Body of a wafer pod's door. Datum: middle of its face; x/y across and up, d inward, mm.

- Frame: opening 368 x 310, seat d 27.5. Door face: 365 x 307. Wafers reach d 16.
- Cover: 358 x 300 x 3, flush; 6 mm screws at ±161/±131, ±161/±42, ±114/±126 and 4.8 mm at ±104/±45, seated at d 6.7; 4.6 dowel holes at ±143/137; blind sockets for the load port's pins, 14.5 wide and reaching d 13.5, at 70/105 and -70/-105 (the second 18.5 long, toward the middle).
- Cams at ±129/0: 20 bore from d 14; lug, latched, 8 to 20 left, 40 up; quarter turn clockwise; detent leaf 66 x 1.3, 15.4 left.
- Above and below: bars 10 x 3, d 7, dipping to d 15.5 at the claws; claws 4 wide on 4 mm axles, y ±147, d 7.5, swinging out through the edge.
- Gasket foot: 5.9 wide over its ribs, 5.3 between them, pressed into a 5.2 groove; centred 5.8 inside the edge.
- Wafer springs: frame 82 x 279 x 2, sprung 7.4 holes at ±34/±120.

217 N pushes the door outward. Keep air out, drain charge; washed at 70 °C. 20,000 a year.

Latches on one side and clean wafers on the other call for an unbroken floor between them. The casing is a tray with 3 mm walls, injection moulded in conductive PC so that it holds no charge.

- **Middle:** the floor steps up to d 11, which leaves 5 mm in front of the wafers for their springs. The four posts for the spring frame are hollow but closed at the tip, with 0.25 mm beads to snap behind.
- **Screws:** the bosses are blind, with 3 mm of floor behind them.
- **Latches:** each claw takes about 55 N, which presses its axle on the floor of an open seat. The claws' windows are open toward the cover, so they need no slides.
- **Edges:** claws stand 258 mm apart, and the seal pushes between them. A rib 17.6 mm tall joins each pair against bowing.
- **Seal:** the groove is 3.5 mm deep, mostly between raised lands, so 2 mm of floor remains. The lands stop 1 mm short of the frame's seat.

The part in build123d (millimetres):

```python
"""Door casing. The origin is the middle of the door's face; z runs outward, so z = -d."""

from functools import cache
from math import atan2, degrees, radians, tan
from build123d import *

DOOR_W, DOOR_H, DOOR_R = 365, 307, 13
KEY_X = 129
WALL, RIB, DRAFT, LONG_DRAFT, PLAY = 3, 2.2, 1, 0.6, 0.2
SCREW_D = 4.8
PILOT_D = 4.1
COVER_SCREW_D = 6
COVER_PILOT_D = 5.1
FLOOR_Z = -21
BACK_Z = -24
PANEL_Z = -8
CUP_Z = -6.7
PANEL_W = 176
PANEL_H = 290
PANEL_FLAT = 84
CASING_RIBS = [(62, 88, 112, 112), (66, -64, 116, -86), (66, 0, 92, 0), (82, -71, 82, -136), (100, 53, 100, 80)]
RING_D, RING_Z, DOWELS = 4.6, -5.8, [(-143, 137), (143, 137)]
COVER_SCREWS = [(s * x, t * y) for s in (-1, 1) for t in (-1, 1) for x, y in ((161, 131), (161, 42), (114, 126))]
INNER_SCREWS = [(s * 104, t * 45) for s in (-1, 1) for t in (-1, 1)]
GASKET_IN = 5.8
GASKET_W = 5.2
GASKET_SINK = 1
LAND_H = 2.5
LAND_W = 1.5
POST_X = 34
POST_Y = 120
POST_D = 7
POST_BEAD = 0.25
RETAINER_T = 2
CAM_Z = -12
BORE_D = 20
JOURNAL_Z = -14
LUG_X, LUG_REACH = (8, 20), 40
BAR_Z = -7
BAR_W = 10
GUIDES = (70, 92)
PIVOT_Y = 147
PIVOT_Z = -7.5
CRANK = 8
AXLE_D = 4
CLAW_W = 4
CHEEK_X = 6.5
LEAF_X = -15.4
LEAF_L = 66
LEAF_T = 1.3
KEYS = [Pos(x, 0) for x in (-KEY_X, KEY_X)]
LATCHES = [key * Rot(0, 0, turn) for key in KEYS for turn in (0, 180)]
DOWN = Rot(180, 0, 0)
FOOT, HEAD = [(Align.CENTER, Align.CENTER, end) for end in (Align.MIN, Align.MAX)]


def slope(angle):
    return tan(radians(angle))


def post(d, height, taper=DRAFT):
    """A round boss or core pin, d across at its foot."""
    return Solid.make_cone(d / 2, d / 2 - height * slope(taper), height)


def block(width, length, radius, height, taper=DRAFT):
    """A drafted block with round corners, width by length at its foot."""
    with BuildPart() as part:
        with BuildSketch():
            RectangleRounded(width, length, radius) if radius else Rectangle(width, length)
        extrude(amount=height)
        draft(part.faces().sort_by(Axis.Z)[1:-1], Plane.XY, taper)
    return part.part


def rib(start, end, height, thick=RIB):
    """A drafted rib from start to end."""
    run = Vector(end) - Vector(start)
    return Pos(Vector(start) + run / 2) * Rot(0, 0, degrees(atan2(run.Y, run.X))) * block(run.length + thick, thick, 0, height)


def door_outline(inset):
    return DOOR_W - 2 * inset, DOOR_H - 2 * inset, DOOR_R - inset


def panel(inset):
    """The casing's raised middle, which makes room for the wafers' front edge."""
    with BuildPart() as raised:
        for z, width, height in ((FLOOR_Z, PANEL_W, PANEL_H), (PANEL_Z, PANEL_FLAT, PANEL_H - 4)):
            with BuildSketch(Plane.XY.offset(z - inset)):
                Rectangle(width, height - 2 * inset)
        loft(ruled=True)
    return raised.part


def snap_post():
    """The retainer's jaw snaps behind the bead on its outer side."""
    r, catch = POST_D / 2, -WALL - RETAINER_T
    with BuildPart() as pin:
        Cylinder(r, 2.6 - catch, align=HEAD)
        chamfer(pin.edges().sort_by(Axis.Z)[0], 0.6)
        with BuildSketch(Plane.XZ.rotated((0, 0, -30))):
            Polygon((r - 0.5, catch + 0.5), (r + POST_BEAD, catch - POST_BEAD), (r + POST_BEAD, catch - 0.6), (r - 0.2, catch - 2), align=None)
        revolve(revolution_arc=60)
    return pin.part


@cache
def make_door_casing():
    with BuildPart() as casing:
        add(DOWN * block(*door_outline(0), -BACK_Z))
        chamfer(casing.edges().group_by(Axis.Z)[0], 0.9)
        add(DOWN * block(*door_outline(WALL), -FLOOR_Z), mode=Mode.SUBTRACT)
        add(panel(0))
        with Locations((0, 0, FLOOR_Z)):
            add([rib((s * a, b), (s * c, d), 8.5) for s in (-1, 1) for a, b, c, d in CASING_RIBS])
            add([rib((CHEEK_X - KEY_X, y), (KEY_X - CHEEK_X, y), -WALL - 2 * PLAY - FLOOR_Z, 2.8) for y in (2 - PANEL_H / 2, PANEL_H / 2 - 2)])  # beams from claw to claw
            height, root = RING_Z + 2 - FLOOR_Z, RING_D - 0.1 + 2 * (RING_Z - FLOOR_Z) * slope(LONG_DRAFT)  # a round and a flat dowel locate the cover
            add([Pos(DOWELS[0]) * post(root, height, LONG_DRAFT), Pos(DOWELS[1]) * (post(root, height, LONG_DRAFT) & block(2.2, 2 * root, 0, height, LONG_DRAFT))])
            for spots, d in ((COVER_SCREWS, COVER_SCREW_D), (INNER_SCREWS, SCREW_D)):
                add([Pos(x, y) * post(2 * d + 1, CUP_Z - FLOOR_Z) for x, y in spots])
            with Locations(*KEYS):  # the cam's journal and stops, and the detent's two sockets
                add(post(BORE_D + 0.05, JOURNAL_Z - FLOOR_Z, LONG_DRAFT) - post(BORE_D - 5, 8, -DRAFT))
                shut, opened, tip = -LUG_X[1] - 1, LUG_X[0] - 1, LUG_REACH - 1
                add([rib(a, b, CAM_Z + 2 - FLOOR_Z) for a, b in (((shut, 33), (shut, LUG_REACH)), ((36.5, opened), (LUG_REACH + 2, opened)))])
                add([rib(a, b, CAM_Z + 1.5 - FLOOR_Z) for a, b in (((shut - 1, tip), (shut - 8, tip)), ((tip, opened - 1), (tip, opened - 8)))])  # buttresses
                for s in (-1, 1):
                    add(Pos(LEAF_X, s * (LEAF_L / 2 - 0.5)) * block(5.5, 6, 1, 5) - Pos(LEAF_X, 0) * block(LEAF_T + PLAY, LEAF_L + 2 * PLAY, 0, 6, -DRAFT))
            with Locations(*LATCHES):
                add([rib((-10, y), (10, y), BAR_Z + WALL / 2 - FLOOR_Z, 2.4) for y in GUIDES])
                add([rib((s * CHEEK_X, PIVOT_Y - 9), (s * CHEEK_X, PIVOT_Y + 3), -WALL - PLAY - FLOOR_Z, 2.4) for s in (-1, 1)])
                add(rib((0, PIVOT_Y - 22), (0, PIVOT_Y - 11), PIVOT_Z - CRANK - WALL / 2 - PLAY - FLOOR_Z))  # the bar's eye slides on this
        with Locations(*LATCHES):
            with Locations((0, sum(GUIDES) / 2, BAR_Z - WALL / 2 - PLAY)):
                add(block(BAR_W + 2 * PLAY, 40, 0, 6, -DRAFT), mode=Mode.SUBTRACT)
            with Locations((0, PIVOT_Y - PLAY / 2, PIVOT_Z - AXLE_D / 2)):  # latched, the axle lies against this seat's floor and outer side
                add(block(2 * CHEEK_X + 6, AXLE_D + PLAY, 0, 8, -DRAFT), mode=Mode.SUBTRACT)
            with Locations((0, DOOR_H / 2 - 1, FLOOR_Z)):  # the claw's window
                add(block(CLAW_W + 0.6, 8, 0, -FLOOR_Z, -LONG_DRAFT), mode=Mode.SUBTRACT)
        for spots, d in ((COVER_SCREWS, COVER_PILOT_D), (INNER_SCREWS, PILOT_D)):
            add([Pos(x, y, CUP_Z) * DOWN * post(d, CUP_Z - FLOOR_Z, LONG_DRAFT) for x, y in spots], mode=Mode.SUBTRACT)
        # Inner face: a hollow for the wafers, posts for the retainer and the gasket's groove
        add(panel(WALL), mode=Mode.SUBTRACT)
        with Locations(*[Rot(0, 0, turn) * Pos(POST_X, y, PANEL_Z) for turn in (0, 180) for y in (-POST_Y, POST_Y)]):
            add(snap_post())
            add(DOWN * post(POST_D - 2.5, 6.2), mode=Mode.SUBTRACT)
        with BuildSketch(Plane.XY.offset(BACK_Z)):
            RectangleRounded(*door_outline(GASKET_IN - GASKET_W / 2 - LAND_W))
            RectangleRounded(*door_outline(GASKET_IN + GASKET_W / 2 + LAND_W), mode=Mode.SUBTRACT)
        extrude(amount=-LAND_H)
        with BuildSketch(Plane.XY.offset(BACK_Z + GASKET_SINK)):
            RectangleRounded(*door_outline(GASKET_IN - GASKET_W / 2))
            RectangleRounded(*door_outline(GASKET_IN + GASKET_W / 2), mode=Mode.SUBTRACT)
        extrude(amount=-LAND_H - GASKET_SINK, mode=Mode.SUBTRACT)
        chamfer(casing.edges().group_by(Axis.Z)[0], 0.4)
    return casing.part


result = make_door_casing()
```
